- Carries the hinge of a plate washer's arm, which swings up 90 degrees.
- Datum (mm): housing's rear corner at bench level; x across, y forward, z up.
- Axle: 6 mm, along x at y 14.5, z 92; must not turn.
- Arm brake and axle clip press on outer faces at x 155.5 and 252, with 175 N toward each other. Two arm ribs between them occupy x 164.3–243.2 at their outer sides and sweep 12 mm below the axis.
- The raised arm leans on a rear face at y 6.2, z 77–80.
- Seat: sheet bridge at z 61, M4 threads x 173/234.5, y 17. Rear panel against y 6.2, plain M3 holes x 163/209, z 66.
- Room: deck notch x 155–252.5; hose grommets from y 26.
- Leaning on the arm with 100 N pulls the axle up with 57 N.
- Buffer, ethanol. 1,000 a year.

The brake squeezes the two bearing points together, so both ears stand on one solid base. The block is milled from aluminium 6061-T6 and anodised black against buffer and ethanol.

Each ear is 8.5 mm thick and clears the arm's rib by 0.3 mm. The clamp acts 14 mm above the base: 175 N x 14 mm = 2.5 N m on 18.8 x 8.5 mm gives 11 MPa, so the ears hardly bend and the brake keeps its setting. The space between them is one slot, open to front and rear, which a cutter passes straight through. Its floor lies 14 mm below the axis, 2 mm clear of the swinging ribs.

The axle's bore is 6.04 mm. A 3 mm threaded hole in the front of one ear takes a set screw that locks the axle.

The base is 17 mm high. Two 4.5 mm holes take screws down into the bridge, and two M3 threads in the rear face tie it to the panel. That same flat face stops the raised arm.

The model, in build123d:

```python
"""Hinge block."""

from build123d import *

X, Y, Z = Vector(1, 0, 0), Vector(0, 1, 0), Vector(0, 0, 1)
CUT = Mode.SUBTRACT
NOTCH = (155, 252.5)
BLOCK_SCREWS = [(163, 66), (209, 66)]
BRIDGE_Z = 61
PIVOT_Y = 14.5
PIVOT_Z = 92
AXLE_D = 6
EAR_R = 8.3
EAR_W = 8.5
BLOCK_X = (NOTCH[0] + 0.5, NOTCH[1] - 0.5)
BLOCK_Y, BLOCK_BASE, BLOCK_TOP, BLOCK_HOLES = (PIVOT_Y - EAR_R, 25), 78, PIVOT_Z + 6.5, [(173, 17), (234.5, 17)]
AXLE_SCREW = (BLOCK_X[1] - EAR_W / 2, BLOCK_Y[1], PIVOT_Z)


def block(xs, ys, zs, mode=Mode.ADD):
    add(Solid.make_box(xs[1] - xs[0], ys[1] - ys[0], zs[1] - zs[0], Plane((xs[0], ys[0], zs[0]))), mode=mode)


def rods(d, starts, way, length, mode=Mode.ADD):
    add([Solid.make_cylinder(d / 2, length, Plane(start, z_dir=way)) for start in starts], mode=mode)


def holes(d, starts, way, length):
    rods(d, starts, way, length, CUT)


def level(points, z):
    return [(x, y, z) for x, y in points]


with BuildPart() as hinge:
    block(BLOCK_X, BLOCK_Y, (BRIDGE_Z, BLOCK_TOP))
    block((BLOCK_X[0] + EAR_W, BLOCK_X[1] - EAR_W), BLOCK_Y, (BLOCK_BASE, BLOCK_TOP), CUT)
    holes(AXLE_D + 0.04, [(BLOCK_X[0], PIVOT_Y, PIVOT_Z)], X, 100)
    holes(3, [AXLE_SCREW], -Y, BLOCK_Y[1] - PIVOT_Y)
    holes(4.5, level(BLOCK_HOLES, BLOCK_BASE), -Z, 20)
    holes(3, [(x, BLOCK_Y[0], z) for x, z in BLOCK_SCREWS], Y, 8)

result = hinge.part
```
